Please design the cover for the long side of a warehouse robot. It keeps hands and dust away from a hoist and electronics.

Datum: middle of the face, at rail height; all fixing points lie in one upright plane.
- Three M4 standoffs: (0, 457) and (±245, 486).
- Two M4 threads in a top rail: (±278, 876).
- The lid's underside is at 888.
- The covers of the short sides stand square to yours, with their inner faces at ±368. The corners must close without a gap to reach through.

A moving cable clamp, 210 to 135 left of the middle, rises to 470 and just breaks the fixing plane. Another robot passes close by, so keep everything within 8 mm in front of that plane. Loads are knocks and leaning hands. The hall is dry. We need 2,000 a year.

The cover must reach low screws yet stay above a moving clamp. I therefore put the general lower edge at 476, 6 mm over the clamp, and let three tabs run down to the standoffs: 90 mm wide to 442 in the middle, and 26 mm wide to 462 at ±245.

It is 1.5 mm aluminium 5052 sheet, laser-cut and folded. With a screw head it stays well inside the 8 mm. Both ends are folded back 14 mm. These returns stiffen the upright edges and lie behind the short sides' covers at ±368, so each corner is closed by an overlap. The top edge stays flat and ends under the lid at 888.

All five holes are 4.5 mm for M4, which leaves 0.25 mm all round for the frame's tolerances. The cut edges are broken, since people handle the panel, and it is anodised.

The part in OpenSCAD (millimetres):

```openscad
// Long panel. Its two returns stand behind the short panels.

$fn = 96;

CAVITY_Y = 330;
LID_Z = 888;
PANEL_W = 38;
PANEL_T = 1.5;
PANEL_FOOT = 476;
PANEL_RETURN = 20;
COVER_Y = CAVITY_Y + PANEL_W + PANEL_T;
MID_TAB = [90, 442];  // width, lower edge
END_TAB = [26, 462];
PANEL_SCREWS = [[-245, 486], [0, 457], [245, 486]];
PANEL_TOP_SCREWS = [[-278, 876], [278, 876]];
CLEARANCE_M4 = 4.5;

half = COVER_Y - PANEL_T;
eps = 0.01;


function arc(centre, r, from, to, steps = 24) =
    [for (i = [0 : steps])
        let (a = from + (to - from) * i / steps)
        centre + r * [cos(a), sin(a)]];


// A tab with rounded lower corners; its upper end lies within the panel.
module tab(x, size) {
    translate([x - size[0] / 2, size[1]])
        offset(r = 3) offset(delta = -3)
            square([size[0], PANEL_FOOT - size[1] + 10]);
}


module panel_outline(half, top) {
    // Rounds the inner corners beside the tabs
    offset(r = -1) offset(delta = 1) {
        translate([-half, PANEL_FOOT])
            square([2 * half, top - PANEL_FOOT]);
        tab(0, MID_TAB);
        for (side = [-1, 1])
            tab(side * PANEL_SCREWS[2][0], END_TAB);
    }
}


// A flange folded down from the sheet, inside radius t. The origin is the outer corner.
module flange(length, height, t) {
    bend = [-2 * t, -2 * t];
    rotate([90, 0, 0])
        linear_extrude(length)
            polygon(concat(
                [[-3 * t, 0]],
                arc(bend, 2 * t, 90, 0),
                [[0, -height], [-t, -height]],
                arc(bend, t, 0, 90),
                [[-3 * t, -t]]
            ));
}


module bore(points, d, z0, z1) {
    for (p = points)
        translate([p[0], p[1], z0 - eps])
            cylinder(d = d, h = z1 - z0 + 2 * eps);
}


difference() {
    union() {
        linear_extrude(PANEL_T)
            panel_outline(half - 2 * PANEL_T, LID_Z);
        for (side = [0, 1])
            mirror([side, 0, 0])
                translate([half, LID_Z, PANEL_T])
                    flange(LID_Z - PANEL_FOOT, PANEL_RETURN - 6, PANEL_T);
    }
    bore(concat(PANEL_SCREWS, PANEL_TOP_SCREWS), CLEARANCE_M4, 0, PANEL_T);
}
```
